A drone's spray pump is screwed under a 2 mm plate, which hangs from a horizontal 16 mm tube by two of these pieces.

Take the tube's axis as the datum. The plate's upper face is 11 mm below it, with 3.4 mm holes 12 mm ahead of and behind the axis at each piece. The spray tank is about 40 mm above. The pump weighs 0.29 kg and hangs 43 mm ahead of the tube. The plate itself (0.06 kg, 30 mm ahead), a flow meter (0.02 kg, 103 mm ahead) and a strainer (0.03 kg, 35 mm behind) hang there too, so in a landing at three times weight they try to turn the pair with 0.45 N m. The plate must not swing or creep along the tube, yet must come off for pump repairs. Spray and rinse water run over it. 160 are needed a year.

Two screws can both hang the plate and grip the tube. The piece is a block 32 mm wide, 22 mm high and 10 mm long, milled from 6061, with a 16.1 mm bore through its middle and a 1 mm slit from the bore out to one side.

The screws come up through the plate at ±12 mm. The lower half has 3.4 mm clearance holes and the upper half M3 threads. The screw that crosses the slit draws the ring shut; the one on the solid side only holds the plate.

The grip needed is small: half of 0.45 N m at 8 mm radius is 28 N of friction. The ring is about 3 mm thick above and below the bore, thin enough to close by the 0.1 mm of play. Since the ring is open on one side only, it stays in one piece when the plate is off.

CAD program (CadQuery, mm):

```python
"""Pump clamp. A pinch ring about x; the screw on the slit side draws it shut."""

import cadquery as cq

SIDES = (1, -1)
CLEAR = {3: 3.4, 4: 4.5, 5: 5.5}
LEAD_IN = 0.5
SLIP = 0.1
SLIT = 1
GEAR_D = 16
GEAR_RING = GEAR_D + SLIP
PUMP_CLAMP_T = 10
PUMP_CLAMP_W = 32
PUMP_CLAMP_H = 22
PUMP_CLAMP_SCREW = 12

screws = [(0, s * PUMP_CLAMP_SCREW) for s in SIDES]

slit = cq.Workplane("XY").box(
    PUMP_CLAMP_T, PUMP_CLAMP_W / 2, SLIT
).translate((0, -PUMP_CLAMP_W / 4, 0))

clamp = (
    cq.Workplane("XY")
    .box(PUMP_CLAMP_T, PUMP_CLAMP_W, PUMP_CLAMP_H)
    .edges("|X")
    .fillet(2)
    .faces(">X")
    .workplane(origin=(0, 0, 0))
    .hole(GEAR_RING)
    .edges(cq.selectors.RadiusNthSelector(-1))
    .chamfer(LEAD_IN)
    .cut(slit)
    .cut(cq.Workplane("XY").pushPoints(screws).circle(3 / 2).extrude(PUMP_CLAMP_H / 2))
    .cut(cq.Workplane("XY").pushPoints(screws).circle(CLEAR[3] / 2).extrude(-PUMP_CLAMP_H / 2))
)

result = clamp
```
